Three objectives of an inverted microscope are changed by turning a turret by hand; its fourth place is closed by a dust plug with the same thread and flange. Its axis leans 20 degrees, so that the working objective stands upright. Yearly number: 2,000.

Datum in mm: the turret's axis, z = 0 at the lower bearing's underside, z upwards along the axis.
- Carrier below: a flat face at z = -0.5. In it a sprung 4 mm ball, 37 from the axis, presses upwards with 3 N and must hold each place.
- Bearings: two of 8 x 16 x 5, at z = 0 to 5 and 9 to 14, their outer rings in the turret.
- Pivot: its head, 10.5 across, and a screw head of 7 reach z = 19.8. They go in from above, and a 13 mm plug closes the hole.
- Objectives: M25 x 0.75, thread 4.5 long, flange 28 across. The shoulder's centre lies 25 from the axis at z = 16, its own axis leaning 20 degrees outwards. Below it a 16 mm light path stays free.
- Wiped with 70% ethanol.

Bearing seats and outline are round about one axis, so the turret is turned, and the four objective seats are then cut on an angle plate. Brass C360 takes the fine M25 x 0.75 thread cleanly. It is painted black.

The top is a cone of 20 degrees, the same as the lean. Each objective seat therefore lies parallel to the surface and needs only a shallow recess, 29 mm across for the 28 mm flange. The thread is 5.7 mm deep, and a 17 mm hole below it passes the light.

The bearings press into a 15.99 mm bore, 14 mm deep. Above it the hole narrows to 13 mm, which gives the upper outer ring a shoulder, lets the pivot's head in and takes the plug.

Four 90 degree conical notches underneath index the places. On their 45 degree flanks the ball's 3 N resists with 3 x 37 = 111 N mm before friction. The notches lie about 7 mm outside the light holes.

The rim is 86 mm across, with 60 shallow flutes for the fingers.

The part in build123d (millimetres):

```python
"""Turret."""

from math import cos, radians, sin
from build123d import *

LEAN = 20
OBJECTIVE_R = 25
TURRET_T = 16
DETENT_R = 37
OBJECTIVE_THREAD = 25
TURRET_GRIP = (60, 87.8, 3)
BEARING_SPAN = 14
TURRET_TOP = 23
NOTCH_D = 3.4
CUT, UP, DOWN = Mode.SUBTRACT, (Align.CENTER, Align.CENTER, Align.MIN), (Align.CENTER, Align.CENTER, Align.MAX)


def up(z):
    return Pos(0, 0, z)


def spin(angle):
    return Rot(0, 0, angle)


def at(points, z=0, way=Location(), frame=Location()):
    """Places at height z in a frame, each facing the given way."""
    return [frame * Pos(x, y, z) * way for x, y in points]


def around(r, count, start=0):
    return [(r * cos(radians(start + 360 * k / count)), r * sin(radians(start + 360 * k / count))) for k in range(count)]


STATIONS = [spin(90 * k) * Pos(0, -OBJECTIVE_R, TURRET_T) * Rot(LEAN, 0, 0) for k in range(4)]


def turned(*profile, mode=Mode.ADD):
    """Revolves a closed outline of (diameter, height) about Z."""
    with BuildSketch(Plane.XZ) as half:
        Polygon(*[(d / 2, z) for d, z in profile], align=None)
    revolve(half.sketch, Axis.Z, mode=mode)


def holes(places, *steps):
    """A stepped hole of (diameter, depth) under each place."""
    with Locations(*places):
        for d, depth in steps:
            Cylinder(d / 2, depth, align=DOWN, mode=CUT)


def notches(places):
    with Locations(*places):
        Cone(NOTCH_D / 2, 0, NOTCH_D / 2, align=UP, mode=CUT)


def flutes(count, d, width, z0, z1, lean=2):
    with Locations(*[spin(360 * (k + 0.5) / count) * Pos(d / 2, 0) * Rot(0, -lean, 0) * up(z0) for k in range(count)]):
        Cylinder(width / 2, z1 - z0, align=UP, mode=CUT)


def turret_blank():
    with BuildPart() as p:
        turned((15.99, 0), (85, 0), (86, 0.5), (86, 7), (83, 8), (82, 12), (22, TURRET_TOP), (13, TURRET_TOP), (13, BEARING_SPAN), (15.99, BEARING_SPAN))
    return p.part


with BuildPart() as p:
    add(turret_blank())
    holes([s * up(4) for s in STATIONS], (29, 4), (OBJECTIVE_THREAD, 9.7), (OBJECTIVE_THREAD - 0.75, 11), (17, 28))  # M25 x 0.75 nosepiece
    notches(at(around(DETENT_R, 4)))
    flutes(*TURRET_GRIP, 0, 9, lean=0)

result = p.part
```
